An upright shaft swings a 300 mm arm that lowers samples into baths. Heights are from the top of the upper bearing, which carries the weight. Two ball bearings, 20 x 42 x 12 mm, fill 0 to -12 and -17 to -29 mm; the shaft must not lift out of them. An 8 mm cross pin at -42 mm acts as end stop. A coupling with a 5 mm bore begins at -52 mm, and the motor's own shaft reaches up inside it to -65 mm. The arm's clamp, bored 25.4 mm and 60 mm high, is centred at +478 mm. The motor gives 0.5 N m. The arm bends the shaft with 15 N m, and with 70 N m if its lift jams. At 15 N m the shaft's bending may lower the arm's end by 1 mm. Alcohol splashes it. Twenty a year.

The clamp takes 25.4 mm bar, so I start from that size in stainless 304 and leave its skin as it is above the bearings. Bent by 15 N m over about 450 mm, it lowers the arm's end by some 0.5 mm; a 20 mm bar would give 2.6 times as much, or 1.3 mm, which is too much.

Below, it steps down to a 20 mm journal. The shoulder stands on the upper inner ring, and a circlip groove 29.1 mm down, just under the lower bearing, stops the shaft from lifting. A jammed lift puts 70 N m on the journal: 70,000 / 785 = 89 MPa, which 304 bears.

The journal is turned in one chucking with shoulder, groove and stub, then ground. The 8 mm cross hole has an M4 set screw to hold the pin. The 5 mm stub is 10 mm long and ends 3.5 mm short of the motor's shaft. At 0.5 N m it sees about 20 MPa in torsion.

The part in CadQuery (millimetres):

```python
"""Shaft. Origin: the shoulder that stands on the upper bearing."""

import cadquery as cq

DECK = 240
TRAY_T = 3
FLOOR = DECK + TRAY_T
EDGE = 0.5
BEARING_W = 12
HUB_T = 5
HUB_H = 31
RIB_T = 5
JOURNAL_D = 20
SEAT_H = (HUB_H - RIB_T) / 2
HUB_TOP = FLOOR + HUB_T
SHOULDER = HUB_TOP - SEAT_H + BEARING_W
BAR_D, SHAFT_TOP = 25.4, 755
JOURNAL_L, STUB_D, STUB_L = 51.5, 5, 10
GROOVE_D, GROOVE_W, GROOVE_AT = 19, 1.3, 2 * BEARING_W + RIB_T + 0.1  # for a circlip DIN 471 20 x 1.2
SIDE_H = 70
FINGER_D = 8
FINGER_Z = DECK - SIDE_H / 2


def ring(outside, bore, height):
    return cq.Workplane("XY").circle(outside / 2).circle(bore / 2).extrude(height)


shaft = (
    cq.Workplane("XY")
    .circle(BAR_D / 2)
    .extrude(SHAFT_TOP - SHOULDER)
    .faces(">Z")
    .edges()
    .chamfer(EDGE)
    .faces("<Z")
    .workplane()
    .circle(JOURNAL_D / 2)
    .extrude(JOURNAL_L)
    .faces("<Z")
    .edges()
    .chamfer(EDGE)
    .faces("<Z")
    .workplane()
    .circle(STUB_D / 2)
    .extrude(STUB_L)
    .faces("<Z")
    .edges()
    .chamfer(EDGE)
)
shaft = shaft.cut(ring(BAR_D, GROOVE_D, GROOVE_W).translate((0, 0, -GROOVE_AT - GROOVE_W)))

finger = (
    cq.Workplane("YZ", origin=(0, 0, FINGER_Z - SHOULDER))
    .circle(FINGER_D / 2)
    .extrude(JOURNAL_D, both=True)
)
screw = (  # M4 for the finger's set screw
    cq.Workplane("XZ", origin=(0, 0, FINGER_Z - SHOULDER))
    .circle(4 / 2)
    .extrude(-JOURNAL_D / 2)
)

result = shaft.cut(finger).cut(screw)
```
